The body guides three jaws, at 0, 120 and 240°, in a lathe chuck running at 3,000 rpm in coolant. Depths in mm from its front face:
- Jaws: 61.95 wide, rear at 84; side ribs 92 across, 25.95 thick, centred at 44. Outer ends at radius 191.5, moving 8 inward. One jaw foot presses with 85 kN.
- Plunger: 155.95 diameter, sliding 35; its 164 collar stops at depth 96 under 82 kN.
- Cover: 195.7 x 8, flush; three M8 on radius 87, midway between jaws.
- Back plate: 299.98 spigot, front at 139. Six M20 x 150 screws on a 235 circle, 15° either side of midway, heads sunk; three M10 on radius 134, midway.
- Catch pins: 31.9 diameter, radius 110, behind each jaw; M42 x 2 heads, shoulders at 114.
- M12 lifting eyebolt in the rim.
- 300 a year.

Hard guides must sit in a tough body, so I take a forged, tempered round of 42CrMo4, turn it, mill the guides, induction harden them and grind. At 381 mm the rim ends 1 mm inside the open jaws' ends, which keeps the guides as long as the jaws can use.

The guides are cross-shaped and run out at the bore and the rim, so a disc cutter and a wheel pass straight through. They are 62 mm wide with 26 mm grooves, 0.05 mm over the jaws; rib ends and floor get 0.5 mm, because they must not bear. The groove roots are R1.5. In front of the grooves 31 mm of steel remains, or 23 mm under the cover, against the jaws' tipping.

Behind the guide floor 54.5 mm remains to the back plate. It holds 29.5 mm of reamed hole for each catch pin, with the thread behind it. A 156 mm bore opening to 165 mm makes the collar's step. The body is 145 mm thick, with a 6 mm deep register, and the M20 counterbores are 21 mm deep for 20 mm heads.

The part in CadQuery (millimetres):

```python
"""Body."""

from math import cos, radians, sin
import cadquery as cq

JAW_ANGLES = (0, 120, 240)
BETWEEN_JAWS = 60
STROKE = 35
PLAY = 0.05  # in ground sliding fits
GAP = 0.5  # between faces that must not bear
EDGE_BREAK = 0.4  # on the mouths of holes and guides
PITCH = {5: 0.8, 6: 1, 8: 1.25, 10: 1.5, 12: 1.75, 20: 2.5, 42: 2}
CLEAR = {8: 9, 10: 11, 16: 17.5, 20: 22}
SINK = {8: 15, 10: 18, 16: 26, 20: 33}
BODY_D, BODY_T, RIM_CHAMFER, EDGE = 381, 145, 4, 1
BORE_D = 156
REGISTER_D, REGISTER_DEPTH = 300, 6  # H6 recess of a 15 inch power chuck
BACK_Z = REGISTER_DEPTH - BODY_T
RING_DS, RING_W, RING_DEPTH = (218, 255, 292), 1.4, 0.7  # sight grooves
MOUNT_M, MOUNT_CIRCLE, MOUNT_SINK, MOUNT_SPREAD = 20, 235, 21, 15  # the bolt circle of ISO 702-1 size 11
MOUNT_ANGLES = [a + BETWEEN_JAWS + s * MOUNT_SPREAD for a in JAW_ANGLES for s in (-1, 1)]
EYE_M, EYE_ANGLE, EYE_Z = 12, 30, -73  # for a DIN 580 eyebolt, over the centre of mass of the chuck as it is hoisted
EYE_THREAD, EYE_DRILL = 22, 28
GUIDE_W, GUIDE_DEPTH = 62, 84
RIB_SPAN = 92
RIB_T = 26
RIB_Z = -44
GROOVE_R = 1.5  # in the roots of the hardened guide grooves
STOP_R = 110
STOP_D = 32
STOP_M = 42
STOP_TAP = 19
STOP_SINK = 25
COVER_D = 196
COVER_T = 8
COVER_M = 8
COVER_SCREW_R = 87
COVER_THREAD = 17
COVER_DRILL = 22
COLLAR_D = 164
COLLAR_T = 8
STEP_D, STEP_Z = COLLAR_D + 2 * GAP, BACK_Z + STROKE + COLLAR_T
RETAIN_M = 10
RETAIN_R = 134
RETAIN_THREAD = 17
RETAIN_DRILL = 23


def circle(radius, angles):
    return [(radius * cos(radians(a)), radius * sin(radians(a))) for a in angles]


MOUNT_HOLES = circle(MOUNT_CIRCLE / 2, MOUNT_ANGLES)
COVER_HOLES = circle(COVER_SCREW_R, [a + BETWEEN_JAWS for a in JAW_ANGLES])
RETAIN_HOLES = circle(RETAIN_R, [a + BETWEEN_JAWS for a in JAW_ANGLES])
STOP_HOLES = circle(STOP_R, JAW_ANGLES)
EYE = cq.Location((0, 0, 0), (0, 0, 1), EYE_ANGLE) * cq.Location((BODY_D / 2, 0, EYE_Z), (0, 1, 0), 90)


def from_front(points, z):
    return [cq.Location((x, y, z)) for x, y in points]


def from_rear(points, z):
    return [cq.Location((x, y, z), (1, 0, 0), 180) for x, y in points]


def tapped_hole(m, thread, drilled):
    """The room of a blind tapped hole, down from z = 0."""
    drill = cq.Workplane("XY").circle((m - PITCH[m]) / 2).extrude(-drilled)
    return cq.Workplane("XY").circle(m / 2).extrude(-thread).union(drill)


cover_hole = tapped_hole(COVER_M, COVER_THREAD, COVER_DRILL)
retain_hole = tapped_hole(RETAIN_M, RETAIN_THREAD, RETAIN_DRILL)
eye_hole = tapped_hole(EYE_M, EYE_THREAD, EYE_DRILL)
stop_hole = tapped_hole(STOP_M, STOP_TAP, STOP_SINK).union(
    cq.Workplane("XY").circle(STOP_D / 2).extrude(GUIDE_DEPTH + BACK_Z)
)
mouths = [
    (COVER_D, from_front([(0, 0)], 0)),
    (SINK[MOUNT_M], from_front(MOUNT_HOLES, 0)),
    (EYE_M, [EYE]),
    (STEP_D, from_rear([(0, 0)], BACK_Z)),
    (CLEAR[MOUNT_M], from_rear(MOUNT_HOLES, BACK_Z)),
    (STOP_M, from_rear(STOP_HOLES, BACK_Z)),
    (RETAIN_M, from_rear(RETAIN_HOLES, BACK_Z)),
]

back = cq.Workplane("XY", origin=(0, 0, BACK_Z))
body = (
    cq.Workplane("XY")
    .circle(BODY_D / 2)
    .extrude(-BODY_T)
    .faces(">Z")
    .edges()
    .chamfer(RIM_CHAMFER)
    .faces("<Z")
    .edges()
    .chamfer(EDGE)
    .pushPoints([(0, 0)])
    .cboreHole(BORE_D, COVER_D, COVER_T)
    .cut(back.circle(REGISTER_D / 2).extrude(-REGISTER_DEPTH, combine=False))
    .cut(back.circle(STEP_D / 2).extrude(STEP_Z - BACK_Z, combine=False))
)
for z in (-BODY_T, STEP_Z):  # mouths of the register and the bore
    body = (
        body.edges()
        .filter(lambda e: abs(e.Center().z - z) < PLAY)
        .sort(lambda e: e.Length())[0]
        .chamfer(EDGE)
    )

for d in RING_DS:  # sight grooves
    groove = (
        cq.Workplane("XZ")
        .polyline([(d / 2, -RING_DEPTH), (d / 2 + RING_W / 2, 0), (d / 2 - RING_W / 2, 0)])
        .close()
        .revolve(360, (0, 0, 0), (0, 1, 0))
    )
    body = body.cut(groove)

# cross-shaped guides
rib = (
    cq.Workplane("YZ", origin=(0, 0, RIB_Z))
    .rect(RIB_SPAN + 2 * GAP, RIB_T)
    .extrude(BODY_D)
    .edges("|X")
    .fillet(GROOVE_R)
)
guide = (
    cq.Workplane("YZ")
    .polyline([
        (-GUIDE_W / 2 - EDGE, 0),
        (-GUIDE_W / 2, -EDGE),
        (-GUIDE_W / 2, -GUIDE_DEPTH - GAP),
        (GUIDE_W / 2, -GUIDE_DEPTH - GAP),
        (GUIDE_W / 2, -EDGE),
        (GUIDE_W / 2 + EDGE, 0),
    ])
    .close()
    .extrude(BODY_D)
    .union(rib)
)
for angle in JAW_ANGLES:
    body = body.cut(guide.rotate((0, 0, 0), (0, 0, 1), angle))

rim = body.faces().sort(lambda f: f.Area())[-1]
body = (
    rim.edges()
    .filter(lambda e: -GUIDE_DEPTH - EDGE < e.Center().z < -COVER_T)
    .chamfer(EDGE_BREAK)  # mouths of the guides
)

body = body.pushPoints(MOUNT_HOLES).cboreHole(CLEAR[MOUNT_M], SINK[MOUNT_M], MOUNT_SINK)
for hole, places in (
    (stop_hole, from_rear(STOP_HOLES, BACK_Z)),
    (cover_hole, from_front(COVER_HOLES, -COVER_T)),
    (retain_hole, from_rear(RETAIN_HOLES, BACK_Z)),
    (eye_hole, [EYE]),
):
    for place in places:
        body = body.cut(cq.Workplane(obj=hole.val().moved(place)))

for d, places in mouths:
    cone = cq.Solid.makeCone(
        d / 2 - EDGE,
        d / 2 + EDGE_BREAK,
        EDGE + EDGE_BREAK,
        cq.Vector(0, 0, -EDGE - EDGE_BREAK),
        cq.Vector(0, 0, 1),
    )
    for place in places:
        body = body.cut(cq.Workplane(obj=cone.moved(place)))

result = body
```
